The highest serving surface of a restaurant robot sits over a bay full of cameras. It carries 10 kg and also holds down the smoked band that forms the bay's wall.

Datum: top of the steel sheet that floors the bay, on the robot's vertical axis; x across, y to the rear, mm.
- Band: 3 thick, upper rim at z = 64.4, there 442x451 outside with 129 corners, centred at y = 30.
- Sheet: 4.5 holes at x ±40.5 and ±121.5, y -90 and 150, for 3.5 mm tapping screws, 13 long, driven from above into a cover beneath.
- In the bay: 20 mm square tubes along x = ±100, and a display at y = -187 to -180, up to z = 61.
- On top: rubber strips, 290x14x2, along y over the screws, with hollow 12.9 mm studs.

No part of it may stand higher than 90. Spilt drinks must drain away from the band's joint. Quantity: 1,000 per year.

Short screws and a high surface conflict: the screws are 13 mm long, but the surface must clear a 61 mm display. So the surface stands on its own hollow legs. Eight wells run down to the sheet, 74 mm below the top, and each screw sits at the bottom of its well. At 10 kg, evenly spread, a leg carries about 12 N.

This is an injection moulding in PC-ABS with a 3 mm skin. The wells taper by 0.75 degrees, from a 12 mm mouth that grips the strips' studs. The outer legs clear the tubes by over 3 mm.

The edge, 450 × 458 mm, turns down outside the band and laps it by 2.4 mm, so water drips off outside the joint. The skin stands 0.6 mm above the band's rim and keeps it in place without pressing on it.

The serving face is raised 6 mm above the edge, so spills run outward. Ribs 10 mm deep stiffen it between the legs.

The part in build123d (millimetres):

```python
"""Deck top. Heights count from the floor under the robot: the top of the steel sheet, the brief's datum, is z = 1034."""

import functools
import math
from build123d import *

Y = Vector(0, 1, 0)
Z = Vector(0, 0, 1)
SIDES = (1, -1)
CLEAR = {3: 3.4, 3.5: 4, 4: 4.5, 5: 5.5, 6: 6.6, 8: 9}  # clearance holes, by screw
WALL = 3
RIB = 1.8
DRAFT = 0.75
SEAM = 0.6
TAPPING_D = 3.5
WELL_D, WELL_WALL, WELL_FLOOR = 8.4, 1.8, 2.5  # hollow bosses that sink a screw's head
BODY_Z = 254
CEILING = 769
UPPER_TOP = 802
DISH_FLOOR = 312
MIDDLE_TOP = 552
SHEET_T = 2  # the steel sheets under the upper tray and the deck top
MIDDLE_CARRIER_Z = 544
STRIP_L = 290
STRIP_W = 14
STRIP_SUNK = 0.8
STRIP_PITCH = 86
DECK_STRIP_PITCH = 81
DECK_STRIP_Y = 30
TRAY_SCREW_Y = 120  # under the strips
WELL_MOUTH = 12
CROWN_PLAN, CROWN_R, CROWN_Z, CROWN_TOP = (92, -66.5, 126), 133, 1096, 1102
PLATFORM_R, TOP = 115, 1108
TUBE = 20
BEAM_Z = CEILING + WALL + 0.5
BEAM_TOP = BEAM_Z + TUBE
DECK_CARRIER_Z = 1034


def tan(degrees):
    return math.tan(math.radians(degrees))


STRIP_XS = [(k - 1.5) * STRIP_PITCH for k in range(4)]
DECK_STRIP_XS = [(k - 1.5) * DECK_STRIP_PITCH for k in range(4)]
TRAY_SCREWS = [(x, side * TRAY_SCREW_Y) for x in STRIP_XS for side in SIDES]
DECK_SCREWS = [(x, DECK_STRIP_Y + side * TRAY_SCREW_Y) for x in DECK_STRIP_XS for side in SIDES]


def outline(*corners):
    """A face in XY from its corners, each (x, y) or (x, y, radius)."""
    face = Face(Wire.make_polygon([c[:2] for c in corners]))
    for x, y, radius in (c for c in corners if len(c) == 3 and c[2]):
        face = face.fillet_2d(radius, [face.vertices().sort_by_distance((x, y, 0))[0]])
    return face if face.normal_at().Z > 0 else -face


def stadium(length, width, x=0, y=0):
    with BuildSketch() as sketch:
        with Locations((x, y)):
            SlotOverall(length, width)
    return sketch.face()


def prism(face, plane, start, end):
    """The face, laid on the plane, from start to end along the plane's normal."""
    return Solid.extrude(plane.offset(start) * face, plane.z_dir * (end - start))


def peg(start, way, length, d, draft=0):
    """A round peg or hole; with draft it narrows on its way."""
    plane = Plane(start, z_dir=way)
    return Solid.make_cone(d / 2, d / 2 - length * tan(draft), length, plane) if draft else Solid.make_cylinder(d / 2, length, plane)


def through(points, d, z0, z1):
    return [peg((x, y, z0), Z, z1 - z0, d) for x, y in points]


@functools.cache
def rounded_body(plan, *corners):
    """The side profile (radius, z), from the bottom up, led round a plan; a fourth number in the plan is its sides' draft."""
    half, front, rear, draft = (*plan, 0)[:4]
    wide = half + (rear - front) * tan(draft)
    low, high = corners[0][1], corners[-1][1]
    section = Plane.XZ * outline((0, low), *corners, (0, high))
    centres, headings = [(wide, rear), (-wide, rear), (-half, front), (half, front)], (-draft, 90, 180 + draft, 270, 360 - draft)
    with BuildPart() as body:
        add(prism(outline(*centres), Plane.XY, low, high))
        for k, centre in enumerate(map(Vector, centres)):
            face = Location(centre, (0, 0, headings[k])) * section
            add([Solid.revolve(face, headings[k + 1] - headings[k], Axis(centre, Z)), Solid.extrude(face, Vector(centres[k - 1]) - centre)])
    return body.solid()


def rib(start, end, root, tip):
    """A drafted rib between two points of the plan, from height root to tip."""
    run = Vector(end) - Vector(start)
    lean = abs(tip - root) * tan(DRAFT)
    side = Plane((*start, 0), x_dir=Z.cross(run), z_dir=run)
    return prism(outline((-RIB / 2, root), (RIB / 2, root), (RIB / 2 - lean, tip), (lean - RIB / 2, tip)), side, 0, run.length)


def well(seat, way, height, d=WELL_D):
    """A hollow boss whose foot stands on seat and which rises along way: its outside, and the room for the screw's head."""
    return peg(seat, way, height, d + 2 * WELL_WALL, -DRAFT), peg(Vector(seat) + way * WELL_FLOOR, way, height + WALL, d, -DRAFT)


TRAY_TOPS = {
    "Bottom tray": (DISH_FLOOR, BODY_Z, [(x, 0) for x in STRIP_XS], TRAY_SCREWS),
    "Middle tray": (MIDDLE_TOP, MIDDLE_CARRIER_Z, [(x, 0) for x in STRIP_XS], TRAY_SCREWS),
    "Upper tray": (UPPER_TOP, BEAM_TOP + SHEET_T, [(x, 0) for x in STRIP_XS], TRAY_SCREWS),
    "Deck top": (TOP, DECK_CARRIER_Z, [(x, DECK_STRIP_Y) for x in DECK_STRIP_XS], DECK_SCREWS),
}


def tray_wells(piece):
    """However deep they are, all trays' wells have one mouth."""
    top, seat, _, screws = TRAY_TOPS[piece]
    d = WELL_MOUTH - 2 * (top - STRIP_SUNK - seat - WELL_FLOOR) * tan(DRAFT)
    return [well((x, y, seat), Z, top - seat - 1, d) for x, y in screws]


def tray_recesses(piece):
    """The beds of a tray's four strips, and the screws' wells under them."""
    top, _, strips, _ = TRAY_TOPS[piece]
    beds = [prism(stadium(STRIP_L + SEAM, STRIP_W + SEAM), Plane((x, y, top), x_dir=Y, z_dir=Z), -STRIP_SUNK, 1) for x, y in strips]
    return beds + [room for _, room in tray_wells(piece)]


def tray_ribs(piece, rib_x, rib_y):
    top, seat, strips, _ = TRAY_TOPS[piece]
    y, tip = strips[0][1], max(seat, top - 13)
    return [rib((-rib_x, y + v), (rib_x, y + v), top - 2, tip) for v in (-rib_y, -80, -27, 27, 80, rib_y)] + [rib((u, y - rib_y), (u, y + rib_y), top - 2, tip + 0.5) for u in (-rib_x + 2, -85, 0, 85, rib_x - 2)]


def deck_top_body(inset=0):
    return rounded_body(CROWN_PLAN, (CROWN_R - inset, CROWN_Z), (CROWN_R - 0.15 - inset, CROWN_TOP - inset, 0 if inset else 3), (PLATFORM_R - inset, CROWN_TOP - inset), (PLATFORM_R - 1 - inset, TOP - inset, 0 if inset else 3))


piece = "Deck top"
skin = deck_top_body() - deck_top_body(WALL)
hole = CLEAR[TAPPING_D]
ribs = tray_ribs("Deck top", 150, 160)

_, seat, _, screws = TRAY_TOPS[piece]
with BuildPart() as tray:
    add(skin)
    add([outside for outside, _ in tray_wells(piece)])
    add(ribs)
    add(tray_recesses(piece), mode=Mode.SUBTRACT)
    add(through(screws, hole, seat, seat + WALL), mode=Mode.SUBTRACT)

result = tray.part
```
